- Job: join the two uprights of a stacker's moving mast at their foot, so that they stay parallel.
- The uprights are channels whose mouths face each other, 392 mm apart. Their rear flanges are 12 mm thick. Datum: the flanges' rear face and the uprights' lower ends.
- Load: up to 2 kN, pushing the uprights apart.
- With the mast down, a fixed hydraulic valve stands in the middle 18 mm above the lower ends, and its 16 mm end points rearward through this part's plane. The mast comes down over it.
- At full lift a 12 mm proximity switch looks down from 72 mm above the lower ends, 22 mm to one side and 5 mm ahead of the datum face. It needs steel 2 mm below it.
- The carriage passes 17 mm ahead of the datum face; fixed plates lie 3 mm behind it. The carriage's rollers come closer: they run on the front faces of the rear flanges, down to 65 mm above the lower ends, and stand 1 mm past the flange ends.
- Yearly need: 300.

A flat plate between the flange ends, welded to both, does everything here. I cut it by laser from 10 mm S355: it fits within the 12 mm flanges, and 7 mm remain to the passing carriage. At the plate's ends only 2 mm remain to the rollers, and a bead on the front could stand in their track. So both joints are welded from the rear only, with beads at most 1 mm proud, which clear the fixed plates.

It is 392 wide and 70 high. The height puts its straight top edge 2 mm under the switch at full lift, and the switch's axis meets the middle of the 10 mm edge, so no separate target is needed.

The valve asks for a slot that is open at the bottom. It is 40 wide and 36 deep, which leaves 10 mm over the valve's end and 12 beside it. Its upper corners have a 12 mm radius, since this is the weakest place. There 34 x 10 mm of steel remain. The 2 kN pull gives 6 MPa, and its 18 mm offset adds about 19 in bending.

CAD program (CadQuery, mm):

```python
"""Low tie."""

import cadquery as cq

INNER_X = 228
INNER_W = 32
INNER_MOUTH = INNER_X - INNER_W
LOW_TIE = (10, 70)

result = (
    cq.Workplane("XZ")
    .polyline([
        (20, 36),
        (20, 0),
        (INNER_MOUTH, 0),
        (INNER_MOUTH, LOW_TIE[1]),
        (-INNER_MOUTH, LOW_TIE[1]),
        (-INNER_MOUTH, 0),
        (-20, 0),
        (-20, 36),
    ])
    .close()
    .extrude(LOW_TIE[0])
    .edges("|Y")
    .edges(cq.selectors.BoxSelector((-21, -LOW_TIE[0], 35), (21, 0, 37)))
    .fillet(12)
)
```
